On each carriage of a wall printer, two rollers are pressed up against the underside of a rail. This bush carries such a roller and lets a fitter take out the play.

Requirements, measured from the back of the carriage plate:
- The plate has a reamed 11 mm hole, 6 mm deep to the washer's seat on its far side.
- The roller turns on two 608 bearings (8 mm bore, inner ring 12.5 mm outside), with a spacer between their inner rings. The nearer bearing's face is 11.2 mm from the plate.
- An M8 screw runs through roller, bush and plate, and clamps them.
- The roller's axis must shift by at least 0.4 mm each way, by hand spanner, with the roller fitted.
- The radial load is up to 200 N, and the setting must not creep.
- 800 a year, for indoor use.

Turning the bush has to move the axle, so its 8.1 mm bore is 0.5 mm off the centre of its spigot. Half a turn moves the roller by 1 mm.

The spigot is 10.95 mm in diameter for the 11 mm hole. It is 5.8 mm long, 0.2 mm short of the seat, so that the screw clamps the plate and not the spigot's end. Its thinnest wall is 0.9 mm, which is enough because the clamped 16 mm shoulder carries the load. The far end tapers to 11 mm and touches only the nearer bearing's inner ring.

Two flats, 14 mm apart, take a spanner between plate and roller. The load tries to turn the bush with just 200 N x 0.5 mm = 0.1 N m, and clamping friction holds that easily.

Free-cutting steel suits a part turned from bar. The flats are then milled, and the bore is drilled off centre in a jig. Zinc plating protects it.

CAD program (CadQuery, mm):

```python
"""Eccentric bush."""

import cadquery as cq

PROFILE_T = 30
RIDGE_Y = -PROFILE_T / 2
CARRIAGE_BACK = -34
CARRIAGE_T = 8
ROLLER_W = 15.6
BUSH_D, BUSH_SEAT, ECCENTRICITY = 16, 11, 0.5
SPOT_FACE = 2  # lets the axle screws pass right through their lock nuts
BUSH_L = RIDGE_Y - ROLLER_W / 2 - CARRIAGE_BACK

BUSH_BORE, BUSH_FLATS, BUSH_NOSE, BUSH_SPIGOT, BUSH_FIT = 8.1, 14, 11, CARRIAGE_T - SPOT_FACE - 0.2, BUSH_SEAT - 0.05
offset = ECCENTRICITY

seat, nose = BUSH_FIT / 2, BUSH_NOSE / 2
bush = (
    cq.Workplane("XZ")
    .polyline([(0, -BUSH_SPIGOT), (seat - 0.4, -BUSH_SPIGOT), (seat, 0.4 - BUSH_SPIGOT), (seat, 0), (BUSH_D / 2, 0),
               (BUSH_D / 2, BUSH_L + nose - BUSH_D / 2), (nose, BUSH_L), (0, BUSH_L)])
    .close()
    .revolve(360, (0, 0), (0, 1))
)
bore = (
    cq.Workplane("XY", origin=(-offset, 0, -BUSH_SPIGOT))
    .circle(BUSH_BORE / 2)
    .extrude(BUSH_SPIGOT + BUSH_L)
)
flats = cq.Workplane("XY").box(2 * BUSH_D, BUSH_FLATS, 4 * BUSH_L)

result = bush.cut(bore).intersect(flats)
```
